- Hand adjuster for a cord in a robot's leg: it turns a small wheel whose drum winds the cord, and must hold when let go.
- Wheel: steel, 15 teeth, module 0.7, helix 4.9 degrees, 5.5 mm wide. Its axis crosses at right angles, 9.5 mm away.
- Pocket: two plastic cheeks 11.2 mm apart, with 5.6 mm holes in line on the worm's axis. The worm can enter only from the side, between the cheeks.
- Worst cord pull is 429 N at 3 mm drum radius, which is 244 N along the worm.
- Turned by a hex key from either side.
- Twenty a year.

A worm with its own journals couldn't get between the cheeks. So I make a plain threaded barrel, 10.8 mm long with 0.2 mm play at each end, and tap it M3 right through. Once it is in the pocket, a cap screw goes in from either side. The 5.5 mm heads run in the 5.6 mm holes as journals, and their sockets take the key. The heads must be plain, since knurled ones may be up to 5.68 mm across and would jam.

The thread is single-start, 9.6 mm outside with 2.2 mm lead to match the wheel. That is a lead angle of 4.9 degrees, low enough for friction to hold it. Cord thrust goes through the barrel's end face into the cheek.

Brass runs well against the steel wheel and cuts cleanly. The barrel is turned, threaded, tapped and parted off, then faced from the other end. 1 mm chamfers take off most of the thread's thin ends, but the thread is 1.6 mm deep. The last 0.6 mm must be filed back to a blunt end, or it would scrape the plastic cheek. The two screws need a permanent thread locker, since they clamp nothing.

The part in build123d (millimetres):

```python
"""Worm."""

import math
from build123d import *

PIN_D = 3
WORM_D = 9.6
WORM_ROOT = 6.4
WORM_L = 10.8
WORM_LEAD = 2.2
WORM_TIP = 0.46

flank = (WORM_D / 2 + 0.2 - WORM_ROOT / 2) * math.tan(math.radians(20))
with BuildPart() as thread:
    with BuildLine() as turn:
        Helix(WORM_LEAD, WORM_LEAD, WORM_ROOT / 2)
    with BuildSketch(Plane.XZ):
        Polygon((WORM_ROOT / 2, -WORM_TIP / 2), (WORM_D / 2 + 0.2, -WORM_TIP / 2 - flank), (WORM_D / 2 + 0.2, WORM_TIP / 2 + flank), (WORM_ROOT / 2, WORM_TIP / 2), align=None)
    sweep(path=turn.line, is_frenet=True)
with BuildPart() as worm:
    Cylinder(WORM_D / 2, WORM_L, rotation=(0, 0, 100))
    chamfer(worm.edges().filter_by(GeomType.CIRCLE), 1)
    for k in range(-3, 3):
        with Locations((0, 0, k * WORM_LEAD)):
            add(thread.part, mode=Mode.SUBTRACT)
    Hole(PIN_D / 2)  # M3

result = worm.part
```
